- Carries one wheel of a 170 kg skid-steered rover and passes the motor's torque to it and to a chain.
- Datum: the hull plate's outer face, outward positive, in mm.
- Two 6205 bearings (25 bore) at −4 to 11 and 40 to 55. Their housing has a shoulder between them, from 11 to 40, and nothing inboard of the inner one; the axle goes in from outside.
- Shaft seal of 40 bore at 57 to 64.
- Sprocket, 25 bore, 8 mm keyway, at −38 to −10; teeth at −34.5.
- Coupling hub, 25 bore, same keyway, at −64 to −43. The motor's shaft ends at −73.
- Wheel hub: 40 recess from 66 to 72, holes for four M6 and four 6 mm pins on a 28 circle, one M8 in the middle.
- Loads: 220 N m peak, 90 N m rated; 6 kN chain pull at the peak; at the wheel's middle (80), 834 N upright and 667 N sideways at 180 radius.
- Mud and water outside the seal. 100 a year.

Bending settles the steel. The chain pulls 38 mm inside the inner bearing's middle: 6 kN × 38 mm = 228 N m, or 149 MPa on 25 mm. A sideways skid gives 834 N × 32.5 mm + 667 N × 180 mm = 147 N m at the outer bearing, or 96 MPa. A clip groove near the chain sees 137 MPa before its notch effect, which can treble it. Tempered 42CrMo4 yields at about 650 MPa, so the peak's 411 MPa doesn't bend it for good. But the axle turns, which reverses the stress at every turn, and against that the steel has about 400 MPa at best: it takes the peak in bursts, not without end. At the rated 90 N m the chain pulls 2.5 kN and the groove sees 168 MPa, notch included, which the steel bears without end.

The axle is turned from bar, and its bearing journals and seal track are ground. A shoulder stops the outer bearing, and a clip in the groove holds the inner one. One keyway, 56 long and 4 deep, serves sprocket and coupling together.

The outer end grows to 40 mm. That gives the seal its track, centres the hub and leaves room for the ring of threads and pin holes. Left as tempered, the track has only about 30 HRC, and a lip that runs in mud needs at least 55, or grit wears a groove under it. So the track is induction hardened to 55 to 58 HRC, about 1 mm deep, before it is ground. The threads and pin holes are drilled after the hardening: they leave only 3 mm of wall under the track, which the heat could warp or crack. A note in the model calls for the hardening and this order, which the axle's shape can't show. The inner end stops at −67, 6 mm short of the motor's shaft.

The model, in CadQuery:

```python
"""Drive axle."""

from math import radians, tan
import cadquery as cq

PITCH = {2: 0.4, 3: 0.5, 4: 0.7, 5: 0.8, 6: 1.0, 8: 1.25, 10: 1.5}
BEARINGS = {"6205": (25, 52, 15, 33.6), "6202": (15, 35, 11, 21.4), "6805": (25, 37, 7, 28.8),
            "6803": (17, 26, 5, 19.9), "6802": (15, 24, 5, 17.9), "689": (9, 17, 5, 11.5)}  # bore, outside, width, inner ring
LEAD = 0.5  # lead-in chamfer of bores, pilots and shaft ends
SLIP = 0.02
JOURNAL_GRIP = 0.005
HUB_CIRCLE = 14
HUB_ANGLE = 70
AXLE_HEAD, AXLE_END, AXLE_R, AXLE_TAP, HUB_PIN = 20, 72, 12.5, 13, (6, 16)
KEY = 8
KEY_H = 7
KEY_DEPTH = 4
KEY_AT = -9
DRIVE_KEY = 56
BEARING_AT = (-4, 40)


def turned(*corners):
    """A round piece from half its section (r, z)."""
    return cq.Workplane("XZ").polyline(corners).close().revolve(360, (0, 0), (0, 1))


def sink(places, *corners):
    """Holes of this section, one at each place."""
    tool = turned(*corners).val()
    return places.eachpoint(lambda loc: tool.moved(loc), True)


def pointed(places, d, depth):
    """A blind hole that ends in the drill's point."""
    return sink(places, (0, 0), (d / 2, 0), (d / 2, -depth), (0, -depth - d / 2 * tan(radians(20))))


def tap(places, m, depth):
    """A blind thread, drilled three pitches deeper."""
    r, foot = (m - PITCH[m]) / 2, -depth - 3 * PITCH[m]
    return sink(places, (0, 0), (m / 2, 0), (m / 2, -depth), (r, -depth), (r, foot), (0, foot - r * tan(radians(20))))


def hub_screws(z):
    return cq.Workplane("XY", origin=(0, 0, z)).polarArray(HUB_CIRCLE, HUB_ANGLE, 360, 4)


def hub_pins(z):
    return cq.Workplane("XY", origin=(0, 0, z)).polarArray(HUB_CIRCLE, HUB_ANGLE + 45, 360, 4)


def key_seat(middle):
    """The floor of a shaft's keyway."""
    return cq.Plane(origin=(AXLE_R - KEY_DEPTH, 0, middle), xDir=(0, 0, 1), normal=(1, 0, 0))


key = DRIVE_KEY
stock = 0

bore, _, w, _ = BEARINGS["6205"]
r, seat, head, groove = bore / 2 + JOURNAL_GRIP + stock, AXLE_R - SLIP, AXLE_HEAD - SLIP + stock, bore / 2 - 0.55
shoulder, clip, end = BEARING_AT[1] + w, BEARING_AT[0], KEY_AT - key - 2
# The seal's track on the head is induction hardened to 55 to 58 HRC, about 1 deep, before it is ground; threads and pin holes are drilled after the hardening
shaft = turned(
    (0, end), (seat - 1, end), (seat, end + 1), (seat, clip - 1.3), (groove, clip - 1.3), (groove, clip), (r, clip),
    (r, shoulder), (bore / 2 + 3, shoulder), (bore / 2 + 3, shoulder + 1.5),
    (head - LEAD, shoulder + 1.5), (head, shoulder + 1.5 + LEAD),
    (head, AXLE_END - LEAD), (head - LEAD, AXLE_END), (0, AXLE_END),
)
shaft = shaft.cut(cq.Workplane(key_seat(KEY_AT - key / 2)).slot2D(key, KEY).extrude(KEY_H))
shaft = shaft.cut(tap(hub_screws(AXLE_END), 6, 10))
shaft = shaft.cut(tap(cq.Workplane("XY", origin=(0, 0, AXLE_END)).pushPoints([(0, 0)]), 8, AXLE_TAP))
shaft = shaft.cut(pointed(hub_pins(AXLE_END), HUB_PIN[0], HUB_PIN[1] / 2))

result = shaft
```
